Design the lining of a capo's hollow jaw. It bears on the back of a ukulele neck with up to 55 N and must not mark it.

Datum: hinge pivot, jaws shut, y toward the strings, jaw tips toward −x; mm. The 11 wide seat follows R38.2 about (−41.2, 7.3), changes at 31° below the x axis to R13.7 about (−20.2, −5.4), then runs straight from (−22.9, −18.8) to (−44.7, −14.3). Its groove is 4 wide and 1.5 deep; the floor runs from 52° below the x axis on the small arc to 17 along the straight, the ends along y.

The opposite pad is the closed stop. Its corner is at (−6.6, −6.0); from there its face runs tipward, falling 3.5°, and its end rises hingeward at 73.5° to x, up to its jaw at y = −2.1. The spring holds the two together with 24 N, 8 from the pivot. Empty jaws also snap shut with 0.5 J. 200,000 a year.

This pad is a cushion, a stop and a buffer, so it is silicone, 3.3 mm thick and 9 mm wide on the 11 mm jaw. A flat strip bent into the hollow would keep trying to peel off; I mould it already curved, by compression, parted on its middle plane.

Near the hinge, a notch fits the opposite pad's corner. I cut it as if the jaw were still 4° open, so the rubber meets early and rests squeezed by about 8 x tan 4° = 0.56 mm. That carries the spring's 24 N and starts to take up the snap before the jaws are shut. Past the notch the pad runs on as a lip about 1.7 mm thick and 8.2 mm wide, between the jaw and the other pad's end.

A key 3.9 mm wide and 1.45 mm high sits in the groove with 0.05 mm for glue and takes the shear. The back is primed and bonded with cyanoacrylate.

The model, in OpenSCAD:

```openscad
// Neck pad.

$fn = 96;
ARC_FN = 360;  // for the large radii of the seat
eps = 0.01;

WIDTH = 11;
DRAFT = 1;
CORE_REACH = 20;  // the key's blank runs this far up from the groove's floor before it is trimmed
GROOVE_WIDTH = 4;
EAR_RADIUS = 3.6;
JAW_TIP = [-53.8, -5.1];
JAW_ANGLE = 3.5;
SEAT_START = -10;
SEAT_BEND = -31;
SEAT_END = -101.5;
SEAT_RADIUS = 38.2;
HOLLOW_RADIUS = 13.7;
SEAT_STRAIGHT = 22.3;
GROOVE_SLIDE = 90;
PAD_WIDTH = WIDTH - 2;
PAD_ROUND = 0.5;
GLUE_LINE = 0.05;  // round each key
STRING_PAD_LENGTH = 48.4;
STRING_PAD_THICK = 3.8;
STRING_PAD_SLANT = 20;
NECK_PAD_THICK = 3.3;
NECK_KEY_START = -52;
NECK_KEY_STRAIGHT = 17;
NECK_KEY_HEIGHT = 1.5;
LIP_START = -15.2;
LIP_ROUND = 0.4;
PAD_SQUEEZE = 4;  // the pads meet at the hinge this many degrees before the jaws are shut, and bear the spring's preload
LIP_ROOT = -7;
LIP_RELIEF = 0.4;

function polar(length, angle, start = [0, 0]) = start + length * [cos(angle), sin(angle)];

STRING_PAD_CORNER = [STRING_PAD_LENGTH - STRING_PAD_THICK * tan(STRING_PAD_SLANT), -STRING_PAD_THICK];
SEAT_CENTRE = polar(EAR_RADIUS + SEAT_RADIUS, SEAT_START + 180);
HOLLOW_CENTRE = polar(SEAT_RADIUS - HOLLOW_RADIUS, SEAT_BEND, SEAT_CENTRE);

// Points of an arc, without its last one
function arc(radius, from, to, centre) =
    let (steps = ceil(abs(to - from) * ARC_FN / 360))
    [for (i = [0 : steps - 1]) polar(radius, from + (to - from) * i / steps, centre)];

// Points of the hollow's arc and of the straight's end
function hollow_line(lift, start, straight) =
    let (radius = HOLLOW_RADIUS - lift, end = polar(radius, SEAT_END, HOLLOW_CENTRE))
    concat(
        arc(radius, start, SEAT_END, HOLLOW_CENTRE),
        [end, polar(straight, SEAT_END - 90, end)]
    );

// Points on the J of the hollow jaw, lifted toward the instrument's neck
function seat_line(lift = 0) = concat(
    arc(SEAT_RADIUS - lift, LIP_START, SEAT_BEND, SEAT_CENTRE),
    hollow_line(lift, SEAT_BEND, SEAT_STRAIGHT)
);

// The outline of a strip that follows the seat between two lifts
module strip(low, high) {
    back = seat_line(low);
    face = seat_line(high);
    polygon(concat(back, [for (i = [len(face) - 1 : -1 : 0]) face[i]]));
}

// Fills the groove of the hollow jaw to its floor, smaller by the gap. It narrows toward the floor.
module neck_key(gap) {
    floor_line = hollow_line(gap - NECK_KEY_HEIGHT, NECK_KEY_START, NECK_KEY_STRAIGHT);
    start = floor_line[0];
    end = floor_line[len(floor_line) - 1];
    half = GROOVE_WIDTH / 2 - gap;
    slope = CORE_REACH * tan(DRAFT);
    low = start[1] - CORE_REACH;
    high = start[1] + CORE_REACH;

    intersection() {
        linear_extrude(PAD_WIDTH, center = true)
            intersection() {
                polygon(concat(floor_line, [
                    polar(CORE_REACH, GROOVE_SLIDE + DRAFT, end),
                    polar(CORE_REACH, GROOVE_SLIDE - DRAFT, start)
                ]));
                strip(-NECK_KEY_HEIGHT, NECK_KEY_HEIGHT);
            }
        // Flanks
        translate([-3 * CORE_REACH, 0, 0])
            rotate([90, 0, 90])
                linear_extrude(3 * CORE_REACH)
                    polygon([
                        [low, slope - half], [high, -slope - half],
                        [high, half + slope], [low, half - slope]
                    ]);
    }
}

// What a rounding takes off a square corner, seen from the rounding's centre
module corner_waste(radius) {
    difference() {
        square(radius + eps);
        circle(radius);
    }
}

// Places the string pad as it first touches the neck pad
module touching() {
    rotate(-PAD_SQUEEZE) translate(JAW_TIP) rotate(JAW_ANGLE) children();
}

// From the hollow's centre, with the straight running along -y
module at_straight() {
    translate(HOLLOW_CENTRE) rotate(SEAT_END) children();
}

module notched_strip() {
    corner = STRING_PAD_CORNER;
    difference() {
        strip(0, NECK_PAD_THICK);
        // Notch for the string pad's corner: the closed stop
        touching()
            offset(r = PAD_ROUND) offset(delta = -PAD_ROUND)
                polygon([corner, polar(WIDTH, 90 - STRING_PAD_SLANT, corner), polar(WIDTH, 180, corner)]);
    }
}

module profile() {
    difference() {
        notched_strip();
        // Round the end of the face
        at_straight()
            translate([HOLLOW_RADIUS - NECK_PAD_THICK + 2 * PAD_ROUND, 2 * PAD_ROUND - SEAT_STRAIGHT])
                rotate(180) corner_waste(2 * PAD_ROUND);
        // Round the tip of the lip
        difference() {
            touching()
                translate(STRING_PAD_CORNER + [-WIDTH / 2, 2 * PAD_ROUND]) square(WIDTH);
            offset(r = LIP_ROUND) offset(delta = -LIP_ROUND) notched_strip();
        }
    }
}

// Section of the waste along a face that lies at this radius
module face_waste(radius) {
    translate([radius + PAD_ROUND, 0]) mirror([1, 0]) corner_waste(PAD_ROUND);
}

// Waste along one side of the face, from the lip round the straight's end
module side_waste() {
    overlap = 0.1;  // degrees
    seat_face = SEAT_RADIUS - NECK_PAD_THICK;
    hollow_face = HOLLOW_RADIUS - NECK_PAD_THICK;

    translate([0, 0, PAD_WIDTH / 2 - PAD_ROUND]) {
        translate(SEAT_CENTRE)
            rotate(SEAT_BEND - overlap)
                rotate_extrude(angle = LIP_START - SEAT_BEND + overlap, $fn = ARC_FN)
                    face_waste(seat_face, $fn = 96);
        at_straight() {
            rotate_extrude(angle = SEAT_BEND - SEAT_END, $fn = ARC_FN)
                face_waste(hollow_face, $fn = 96);
            translate([0, eps, 0])
                rotate([90, 0, 0])
                    linear_extrude(SEAT_STRAIGHT - 2 * PAD_ROUND + 2 * eps)
                        face_waste(hollow_face);
            translate([hollow_face + 2 * PAD_ROUND, 2 * PAD_ROUND - SEAT_STRAIGHT, 0])
                rotate(180)
                    rotate_extrude(angle = 90)
                        translate([PAD_ROUND, 0]) corner_waste(PAD_ROUND);
            translate([HOLLOW_RADIUS + eps, PAD_ROUND - SEAT_STRAIGHT, 0])
                rotate([90, 0, -90])
                    linear_extrude(NECK_PAD_THICK - 2 * PAD_ROUND + 2 * eps)
                        corner_waste(PAD_ROUND);
        }
    }
}

module pad() {
    difference() {
        linear_extrude(PAD_WIDTH, center = true) profile();

        // Round the face along both sides
        for (side = [0, 1])
            mirror([0, 0, side]) side_waste();

        // The lip is a little narrower than the pad
        for (z = [PAD_WIDTH / 2, -PAD_WIDTH / 2])
            translate([-3 * WIDTH / 2, LIP_ROOT, z - LIP_RELIEF])
                cube([3 * WIDTH, WIDTH, 2 * LIP_RELIEF]);
    }
}

union() {
    pad();
    // Key
    neck_key(GLUE_LINE);
}
```
